Please design the lid over the rear electronics bay of a spraying drone. It lives in sun, pesticide and hose water. 3,000 a year.

Datum: centreline x = 0, the frame's rim z = 0, y aft from the aircraft's middle.

- Rim: ±163 wide from y 99 to 268, narrowing to ±52 at 306; the tail ends at 338. Level arm sockets reach out to (±226, 205) and (±198, 265).
- Foam seal on the rim: 2.4 mm free, to be squeezed to 1.5.
- Screws: M4 at (±193, 207) and (±178, 238); 2.9 mm at (±24, 312) and (±157.5, 152).
- Battery, 7.9 kg, lifted out upward: 202 wide, y 105 to 205. Its 218 mm wide shoulders rest on your part at z 3.7.
- Its plug head, 84 wide, reaches back to y 242 and down to z 19, over a fixed socket 76 × 20 at y 228.
- The frame's battery well: its 3 mm walls come up to the rim, from x ±103 to ±106 at the sides and from y 208 to 211 behind.

Sun and spray point to ASA, injection moulded with a 2.2 mm wall. The skirts lean 2°, and 0.7° at the front, so that the cover leaves a straight-pull mould without slides.

One shell closes the bay, with a wing over each arm socket. The battery's opening is ±112 mm at the rim and flares upward, which leaves 3.5 mm beside the foot of the shoulders and guides the pack in. Behind it a notch, ±46 mm wide and back to y 246, clears the plug head.

A flat sill lies from z 1.5 to 3.7. The shoulders rest on it, and the seal alone couldn't bear them: 78 N on two strips of foam over the well's side walls, each 3 × 100 mm, makes 0.13 MPa, and soft sealing foam gives way by a quarter at some 0.03 to 0.06 MPa. The battery would sink below z 3.7 and crush the seal. So a solid rib stands under the sill's inner edge on each side, from x 103 to 104.5 and y 105 to 205, down to z 0. The two ribs pass the weight straight to the well's walls, at 0.26 MPa. The seal's designer is asked to cut the foam back to x ±104.5 along them, which leaves 1.5 of its 3 mm on each wall. The sill also floors the notch, with a window 0.3 mm clear of the socket all round.

Eight screw bosses reach down to z 0 while the cover's edge stops at 1.5. Tightening therefore ends on the bosses, and the foam round them keeps its set squeeze. The M4 screws stop at 0.5 N·m: their 7.6 mm heads then press on the ASA with some 21 MPa, about half its yield strength.

The roof stands 23 mm above the rim, and the tail 41 mm.

The part in CadQuery (millimetres):

```python
"""Rear cover. Here z = 0 is the floor under the aircraft, so the frame's rim lies at z = 689; x and y are the brief's."""

import math
import cadquery as cq

COVER_WALL = 2.2
DRAFT = 0.7  # mouldings
CLEAR_3 = 3.4
CLEAR_4 = 4.5
ARM_ANGLE = 25
ARM_ROOT_X = 218
REAR_ROOT_Y = 238
REAR_ARM_Z = 655
SOCKET_FACE = -7
SOCKET_HALF = 33
SOCKET_HIGH = 34
TANG_SCREW_X = -36
TANG_SCREW_Y = 17
BAY_Y = 99  # the rim's front edge
SEAL_THICK = 1.5
REAR_RIM_Z = REAR_ARM_Z + SOCKET_HIGH
REAR_HALF, REAR_CORNER_Y, TAIL_HALF, TAIL_ROOT_Y, TAIL_Y = 163, 268, 52, 306, 338
WELL_HALF = 103
WELL_Y = 208
COVER_TOP, TAIL_TOP, COVER_OPEN_HALF, COVER_OPEN_Y, PLUG_OPEN_HALF, PLUG_OPEN_Y = 712, 730, 112, 216, 46, 246
COVER_SCREWS = [(24, 312)]
COVER_SIDE_SCREW = (157.5, 152)
PLUG_Y = 228
PLUG_HALF = 38
PLUG_DEEP = 20


def tan(degrees):
    return math.tan(math.radians(degrees))


def sin(degrees):
    return math.sin(math.radians(degrees))


def cos(degrees):
    return math.cos(math.radians(degrees))


def facing(point, way):
    return cq.Plane(point, normal=way)


def side(a, b, toward, lean=0.0):
    """An upright plane through a and b that faces the way given; its top leans out by lean."""
    along = cq.Vector(b) - cq.Vector(a)
    out = cq.Vector(along.y, -along.x, 0).normalized()
    out = out if out.dot(cq.Vector(toward)) > 0 else out * -1
    return facing(a, out - cq.Vector(0, 0, tan(lean)))


def both(*planes):
    """Each plane and its mirror image in x."""
    flip = lambda v: (-v.x, v.y, v.z)
    return [*planes, *(facing(flip(p.origin), flip(p.zDir)) for p in planes)]


def faceted(planes, inset=0.0):
    """The convex solid behind all the planes, each moved in by inset."""
    solid = cq.Workplane("XY", origin=(0, 200, 700)).box(1000, 1000, 400)
    for plane in planes:
        solid = solid.cut(cq.Workplane(plane).workplane(offset=-inset).rect(4000, 4000).extrude(2000))
    return solid


def post(x, y, top, foot, d, draft=DRAFT):
    """A drafted boss or core pin that is d across at its free end, top."""
    high = foot - top
    cone = cq.Solid.makeCone(d / 2, d / 2 + high * tan(draft), high, cq.Vector(x, y, top), cq.Vector(0, 0, 1))
    return cq.Workplane(obj=cone)


def symmetric(half):
    """A closed outline from its right half."""
    return [*half, *((-x, y) for x, y in half[::-1] if x)]


# The right rear arm's axes, with z up
ARM_PLACE = cq.Plane((ARM_ROOT_X, REAR_ROOT_Y, REAR_ARM_Z), xDir=(cos(ARM_ANGLE), sin(ARM_ANGLE), 0), normal=(0, 0, 1))

SOCKET_PLAN = [(SOCKET_FACE, -SOCKET_HALF), (SOCKET_FACE, SOCKET_HALF), (-100, 54), (-110, 20), (-75, -SOCKET_HALF - 0.5)]


def both_sides(points):
    return [(s * x, y) for x, y in points for s in (1, -1)]


def at_rim(x, y):
    return (x, y, REAR_RIM_Z)


def rear_sides(lean):
    main = both(
        side(at_rim(REAR_HALF, BAY_Y), at_rim(REAR_HALF, REAR_CORNER_Y), (1, 0, 0), lean),
        side(at_rim(REAR_HALF, REAR_CORNER_Y), at_rim(TAIL_HALF, TAIL_ROOT_Y), (0, 1, 0), lean),
    )
    tail = both(
        side(at_rim(TAIL_HALF, TAIL_ROOT_Y), at_rim(TAIL_HALF - 3, TAIL_Y - 9), (1, 0, 0), lean),
        side(at_rim(TAIL_HALF - 3, TAIL_Y - 9), at_rim(0, TAIL_Y), (0, 1, 0), lean),
    )
    main.append(side(at_rim(0, BAY_Y), at_rim(1, BAY_Y), (0, -1, 0), math.copysign(DRAFT, lean)))
    tail.append(side(at_rim(0, COVER_OPEN_Y + 4), at_rim(1, COVER_OPEN_Y + 4), (0, -1, 0), min(lean, 0)))
    return main, tail


def cover_body(inset):
    """The rear cover's outside, or with inset the room under it: a ridge round the battery, a raised tail and a wing on each arm socket."""
    main, tail = rear_sides(-2)
    low, lip = facing((0, 0, REAR_RIM_Z - 10), (0, 0, -1)), REAR_RIM_Z + 4
    main += both(facing((REAR_HALF, 0, lip), (1, 0, 1)), facing((REAR_HALF, REAR_CORNER_Y, lip), (0.32, 0.95, 0.9)))
    main += [facing((0, 0, COVER_TOP), (0, 0, 1)), facing((0, BAY_Y, lip + 6), (0, -1, 1.6)), low]
    tail += both(facing((TAIL_HALF + 2, TAIL_ROOT_Y, COVER_TOP), (1, 0.1, 0.5)), facing((0, TAIL_Y, lip + 10), (0.18, 1, 0.7)))
    tail += [facing((0, 0, TAIL_TOP), (0, 0, 1)), low]

    corners = [ARM_PLACE.toWorldCoords((x, -y, SOCKET_HIGH)) for x, y in SOCKET_PLAN]
    middle = sum(corners, cq.Vector()) * (1 / len(corners))
    wing = [side(a, b, (a + b) * 0.5 - middle, -2) for a, b in zip(corners, [*corners[1:], corners[0]])]
    wing += [facing(corners[0] + cq.Vector(0, 0, 5), ARM_PLACE.xDir * 0.1 + ARM_PLACE.zDir), low]

    opening = [
        side(at_rim(0, COVER_OPEN_Y), at_rim(1, COVER_OPEN_Y), (0, 1, 0), 4),
        *both(side(at_rim(COVER_OPEN_HALF, 0), at_rim(COVER_OPEN_HALF, 1), (1, 0, 0), 8)),
    ]
    notch = [
        side(at_rim(0, PLUG_OPEN_Y), at_rim(1, PLUG_OPEN_Y), (0, 1, 0), 3),
        *both(side(at_rim(PLUG_OPEN_HALF, 0), at_rim(PLUG_OPEN_HALF, 1), (1, 0, 0), 2)),
    ]
    bounds = [facing((0, 0, 600), (0, 0, -1)), facing((0, 0, 800), (0, 0, 1)), facing((0, 0, 0), (0, -1, 0))]

    right_wing = faceted(wing, inset)
    return (
        faceted(main, inset)
        .union(faceted(tail, inset))
        .union(right_wing)
        .union(right_wing.mirror("YZ"))
        .cut(faceted(opening + bounds, -inset))
        .cut(faceted(notch + bounds, -inset))
    )


def cover_screws():
    """x, y and the clearance hole of each screw: two on each wing, which also hold the arm's hinge in its socket, two in the tail and one on each side."""
    wings = [ARM_PLACE.toWorldCoords((TANG_SCREW_X, y, 0)) for y in (-TANG_SCREW_Y, TANG_SCREW_Y)]
    return [
        *((x, y, CLEAR_4) for x, y in both_sides([(p.x, p.y) for p in wings])),
        *((x, y, CLEAR_3) for x, y in both_sides([*COVER_SCREWS, COVER_SIDE_SCREW])),
    ]


SILL_Z = REAR_RIM_Z + SEAL_THICK
SILL_RIB, RIB_FROM, RIB_TO = 1.5, 105, 205  # thickness, and from where to where in y it runs under the battery's shoulders
SILL_PLAN = symmetric([
    (PLUG_OPEN_HALF + 1, PLUG_OPEN_Y + 1),
    (PLUG_OPEN_HALF + 1, COVER_OPEN_Y + 1),
    (COVER_OPEN_HALF + 1, COVER_OPEN_Y + 1),
    (COVER_OPEN_HALF + 1, BAY_Y + 1),
    (WELL_HALF, BAY_Y + 1),
    (WELL_HALF, WELL_Y),
])


def plug_window(play):
    """Where the battery's socket stands up through the seal and the cover."""
    return (
        cq.Workplane("XY", origin=(0, PLUG_Y, REAR_RIM_Z - 1))
        .rect(2 * (PLUG_HALF + play), PLUG_DEEP + 2 * play)
        .extrude(6)
        .edges("|Z")
        .fillet(6)
    )


def make_rear_cover():
    cover = cover_body(0).cut(cover_body(COVER_WALL))
    cover = cover.cut(cq.Workplane("XY", origin=(0, 0, SILL_Z)).rect(1000, 1000).extrude(-50))

    # the battery's shoulders rest on it, and it floors the plug's notch
    cover = cover.union(cq.Workplane("XY", origin=(0, 0, SILL_Z)).polyline(SILL_PLAN).close().extrude(COVER_WALL))

    # carry the battery's weight to the well's walls, past the seal
    rib_x = WELL_HALF + SILL_RIB / 2
    ribs = (
        cq.Workplane("YX", origin=(0, (RIB_FROM + RIB_TO) / 2, SILL_Z))
        .pushPoints([(0, rib_x), (0, -rib_x)])
        .rect(RIB_TO - RIB_FROM, SILL_RIB)
        .extrude(SEAL_THICK, taper=DRAFT)
    )
    cover = cover.union(ribs)

    # the bosses set the seal's squeeze
    inner = cover_body(1)
    for x, y, d in cover_screws():
        cover = cover.union(post(x, y, REAR_RIM_Z, 760, 2 * d + 2.6).intersect(inner))

    for x, y, d in cover_screws():
        cover = cover.cut(post(x, y, REAR_RIM_Z + COVER_WALL, 760, 2 * d - 0.6))
        cover = cover.cut(cq.Workplane("XY", origin=(x, y, REAR_RIM_Z - 1)).circle(d / 2).extrude(4))
    return cover.cut(plug_window(0.3))


result = make_rear_cover()
```
